The white plastic base of a laboratory appliance needs a grey front panel that frames a thermostat knob and a lamp and marks the knob's two settings. It lies in a recess on an upright cylinder of 130.8 mm radius, 111.6 mm long round the curve and 35.6 mm high with 3.3 mm corners; from the recess's centre, the base has a 13 mm hole for the knob's stem 41 mm to the left and a 10 mm hole for the lamp 41 mm to the right, both 2.5 mm up. The knob is 21.5 mm across, the lamp's flange 12 mm, the settings lie 45° above and below the line that points left from the knob, and the panel is wiped with water and alcohol; 2,000 a year.

The recess curves one way only, so a flat sheet can follow it. I use 0.8 mm polycarbonate with adhesive on its back. Bending it to this radius strains the surface by 0.8 / (2 × 131) = 0.3 %, which the sheet and the adhesive can hold.

A steel-rule die cuts outline and holes in one stroke, which suits 2,000 a year. The outline is 111 × 35 mm with 3 mm corners, 0.3 mm smaller than the recess all round. The holes are 14 and 11 mm, 1 mm larger than those in the base, so a slightly misplaced panel does not cover them. The lamp's flange still hides its hole's edge.

The settings are two punched dots, 1.5 mm across, through which the white base shows; no printing is needed. They sit 14 mm from the knob's centre, outside its rim. Every web between cuts is over 3 mm wide.

The model, in build123d:

```python
"""Panel, bent as it lies on the base. The origin is on the cylinder's axis, 34.5 mm below the level of the recess's centre; the front faces -Y and Z is up."""

from math import degrees, radians, sin, tan
from build123d import *

CUT = Mode.SUBTRACT
BASE_R = 131
BASE_H = 88.5
BASE_DRAFT = 1
PANEL_R, PANEL_T, PANEL_W, PANEL_Z, CONTROL_Z, CONTROL_ANGLE, LAMP_HOLE, DIAL_HOLE = 130.8, 0.8, 111, (17, 52), 37, 18, 10, 13
MARKS, MARK_D = [(-10, 10), (-10, -10)], 1.5  # punched dots for the thermostat's two settings
TIMER_ANGLE = 58
TIMER_Z = 42
TIMER_HOLE = 8
TIMER_SCREWS = 36
TIMER_SPOT = -1.2
INLET_Z = 33
FUSE_ANGLE = 150
FUSE_HOLE = 12.5
FUSE_KEY = 2.5


def revolved(profile):
    with BuildPart() as p:
        with BuildSketch(Plane.XZ):
            Polygon((0, profile[0][1]), *[(d / 2, z) for i, (d, z) in enumerate(profile) if d and (d, z) != profile[i - 1]], (0, profile[-1][1]), align=None)
        revolve(axis=Axis.Z)
    return p.part


def rod(d, z0, z1, slope=0.0):
    """A cylinder, or a cone of diameter d at z0 whose radius grows by slope on the way to z1."""
    return revolved([(d, z0), (d + 2 * slope * abs(z1 - z0), z1)])


def ring(outer, inner, z0, z1):
    with BuildPart() as p:
        add(rod(outer, z0, z1))
        add(rod(inner, z0, z1), mode=CUT)
    return p.part


def base_radius(z):
    return BASE_R + z * tan(radians(BASE_DRAFT))


def on_wall(angle, z):
    """On the base's outside, with z square to the wall."""
    return Rot(0, 0, angle) * Pos(0, -base_radius(z), z) * Rot(90 + BASE_DRAFT, 0, 0)


def on_panel(angle):
    return Rot(0, 0, angle) * Pos(0, -PANEL_R - PANEL_T, CONTROL_Z) * Rot(90, 0, 0)


timer_at = on_wall(TIMER_ANGLE, TIMER_Z)
lamp_at = on_panel(CONTROL_ANGLE)
dial_at = on_panel(-CONTROL_ANGLE)
timer_screws = [timer_at * Pos(x, 0, TIMER_SPOT) for x in (-TIMER_SCREWS / 2, TIMER_SCREWS / 2)]
fuse_at = on_wall(FUSE_ANGLE, INLET_Z)
WALL_HOLES = [(dial_at, DIAL_HOLE), (lamp_at, LAMP_HOLE), (fuse_at * Pos(0, FUSE_HOLE / 2), FUSE_KEY), (fuse_at, FUSE_HOLE), (timer_at, TIMER_HOLE), *((at, 3.4) for at in timer_screws)]


def panel_patch(grow, r0, r1):
    """The panel's rounded outline, between two radii."""
    z0, z1 = PANEL_Z
    with BuildPart() as p:
        with BuildSketch(Plane.XZ.offset(100)):
            with Locations((0, (z0 + z1) / 2)):
                RectangleRounded(2 * PANEL_R * sin(PANEL_W / 2 / PANEL_R) + 2 * grow, z1 - z0 + 2 * grow, 3 + grow)
        extrude(amount=40)
        add(ring(2 * r1, 2 * r0, 0, BASE_H), mode=Mode.INTERSECT)
    return p.part


with BuildPart() as p:
    add(panel_patch(0, PANEL_R, PANEL_R + PANEL_T))
    add([at * rod(d + 1, -3, 3) for at, d in WALL_HOLES[:2]], mode=CUT)
    for x, y in MARKS:
        with Locations(Pos(0, 0, y) * on_panel(degrees(x / PANEL_R) - CONTROL_ANGLE)):
            add(rod(MARK_D, -3, 3), mode=CUT)

result = p.part
```
